- Covers a depth camera behind the curved front of an indoor robot, hides it from view and lets it see.
- Datum: the robot's vertical axis and the floor; x across the heading.
- It lies flush in a recess 1.5 mm deep. The shell's outer face has a radius of about 247 mm there, leaning in 0.6° as it rises.
- Recess outline, seen from the front, as corners (x, height, corner radius): (±61.5, 264, 6), (±35.5, 229, 60), (0, 212, 45).
- The recess floor has an opening 4 mm smaller all round; the ledge left is the only support.
- The camera's front is about 10 mm behind the shell's inner face.
- Wiped with disinfectant; knocked by furniture.
- 1,000 needed each year.

Polycarbonate suits a thin pane at furniture height: it is clear enough to see through and hard to crack with a knock. But some disinfectants, above all those with quaternary ammonium, can crack it where it is under stress. So moulded panes are to be tested with the disinfectant in use before the material is settled. A dark tint hides the camera; the grade must pass the camera's wavelengths, which is to be tested.

The pane curves with the shell, so I mould it rather than bend cut sheet, which would pull against its bond. It is 1.5 mm thick, the depth of the recess, and so lies flush but for the thickness of its bond. That should be a thin transfer tape, about 0.13 mm; a foam tape would lift the edge by 0.4 mm or more, where furniture can catch it.

Its outline is 0.3 mm smaller than the recess all round. Along the straight top edge I leave 0.7 mm, because the gate sits in the middle of that edge and its stub needs room. There it can be trimmed without touching the visible face.

About 3.7 mm of the rim lies on the ledge for bonding, and 3.3 mm along the top. The pane has no holes or clips, which would start cracks and show through.

The model, in CadQuery:

```python
"""Sensor window."""

import math
import cadquery as cq

DRAFT = 0.6
SLOPE = math.tan(math.radians(DRAFT))
SEAM = 0.3
INLAY = 1.5  # depth of the recess, and thickness of the window
GATE_ROOM = 0.7  # gap along the window's top edge, for the gate's vestige
SKIRT_R = 249.0
SKIRT_Z = 70.0
WINDOW_W, WINDOW_TOP, WINDOW_H = 115.0, 264.0, 48.0


def drum_r(z, depth=0.0):
    return SKIRT_R - (z - SKIRT_Z) * SLOPE - depth


def shield(inset):
    """The sensor window's outline, as a bar along the heading."""
    half, bottom = WINDOW_W / 2, WINDOW_TOP - WINDOW_H
    return (
        cq.Workplane("XZ", origin=(0, -225, 0))
        .polyline([
            (-half - 4, WINDOW_TOP),
            (-half + 22, bottom + 13),
            (0, bottom - 4),
            (half - 22, bottom + 13),
            (half + 4, WINDOW_TOP),
        ])
        .close()
        .offset2D(-inset)
        .extrude(75)
        .edges("|Y and (not (<Z or >Z))").fillet(60 - inset)
        .edges("|Y and <Z").fillet(45 - inset)
        .edges("|Y and >Z").fillet(6 - inset)
    )


# The shell's outer layer, up to the window's top edge
top = WINDOW_TOP - GATE_ROOM
layer = (
    cq.Workplane("XZ")
    .polyline([
        (drum_r(SKIRT_Z, INLAY), SKIRT_Z),
        (drum_r(SKIRT_Z), SKIRT_Z),
        (drum_r(top), top),
        (drum_r(top, INLAY), top),
    ])
    .close()
    .revolve(360, (0, 0, 0), (0, 1, 0))
)

result = shield(SEAM).intersect(layer)
```
